- Supports one long edge of a perforated steel welding table, between two legs.
- Datum: middle of the rail's outer top edge; x along it, y inward, z up. The table lies on z = 0.
- Legs: their inner faces are at y = 0, with M10 bolts at x = ±473, z = −45.
- Table: M8 threads at x = 0 and ±406.4, y = 19.
- A row of 16 mm table holes runs at y = 23.2, every 50.8 mm from x = ±25.4. Tools must pass through them.
- Load: 1,000 N in mid-span, and half of the 67 kg top.
- The joint must conduct to earth.
- A workshop with spatter. 300 a year, two to a cart.

With 1,000 N at the middle and 330 N spread along 946 mm, the bending moment is 276 N m. A 3 mm web 87 mm high has a modulus of 3 × 87² / 6 = 3,780 mm³, so it sees 73 MPa without counting the flange. S235 is ample.

One bend makes the piece: a web against the legs and a 28 mm flange under the top. The flange would block the row of table holes, whose edges start at y = 15.2. So twenty notches, 20 mm wide, are cut with the blank. They reach y = 14.2 and clear each hole by at least 1 mm. The M8 holes fall midway between notches, with 11.4 mm of steel to each side.

The rail is 976 mm long, 15 mm past each bolt. The web has one more 11 mm hole at x = 290. It is powder coated, with the bolt seats masked for the earth path.

The model, in CadQuery:

```python
"""Side rail. Its flange is notched under a column of the table's holes."""

import cadquery as cq

TABLE_T = 10
TABLE_H = 951
GRID = 50.8
GRID_COLUMNS = 15
GRID_ROWS = 24
UNDER_TOP = TABLE_H - TABLE_T
FRAME_X, FRAME_Y = 332, 524  # half sizes over the legs, which stand between two rows of holes
LEG_T = 4
INNER_X = FRAME_X - LEG_T
LEG_BOLT = 51  # from the corner
BOLT_Y = FRAME_Y - LEG_BOLT
RAIL_BOLT_Z = 896
SHEET = 3
RAIL_H = 87
RAIL_FLANGE = 28
RAIL_END = 15
TOP_BOLT = 19
RAIL_NOTCH = 20
RAIL_HOLE = 290
SIDE_TOP_BOLTS = (-8 * GRID, 0, 8 * GRID)
CLEAR = {2: 2.4, 2.5: 2.9, 3: 3.4, 4: 4.5, 5: 5.5, 6: 6.6, 8: 9, 10: 11, 12: 13, 14: 16}
SIDES = (-1, 1)


def make_rail(half, top_screws):
    bend = 2 * SHEET  # outside radius; the inside radius is one thickness
    rail = (
        cq.Workplane("YZ", origin=(-half - RAIL_END, 0, 0))
        .moveTo(RAIL_FLANGE, 0)
        .lineTo(bend, 0)
        .tangentArcPoint((0, -bend), relative=False)
        .lineTo(0, -RAIL_H)
        .lineTo(SHEET, -RAIL_H)
        .lineTo(SHEET, -bend)
        .tangentArcPoint((bend, -SHEET), relative=False)
        .lineTo(RAIL_FLANGE, -SHEET)
        .close()
        .extrude(2 * (half + RAIL_END))
    )
    leg_holes = (
        cq.Workplane("XZ")
        .pushPoints([(k * half, RAIL_BOLT_Z - UNDER_TOP) for k in SIDES])
        .circle(CLEAR[10] / 2)
        .extrude(-SHEET)
    )
    top_holes = (
        cq.Workplane("XY")
        .pushPoints([(x, TOP_BOLT) for x in top_screws])
        .circle(CLEAR[8] / 2)
        .extrude(-SHEET)
    )
    return rail.cut(leg_holes).cut(top_holes)


inset = INNER_X - (GRID_COLUMNS // 2 - 1) * GRID
notches = (
    cq.Workplane("XY")
    .center(0, RAIL_FLANGE + 2)
    .rarray(GRID, 1, GRID_ROWS - 4, 1)
    .slot2D(2 * (RAIL_FLANGE + 2 - (inset + 1)) + RAIL_NOTCH, RAIL_NOTCH, 90)
    .extrude(-SHEET)
)
rail_hole = (
    cq.Workplane("XZ")
    .moveTo(RAIL_HOLE, RAIL_BOLT_Z - UNDER_TOP)
    .circle(CLEAR[10] / 2)
    .extrude(-SHEET)
)

result = make_rail(BOLT_Y, SIDE_TOP_BOLTS).cut(notches).cut(rail_hole)
```
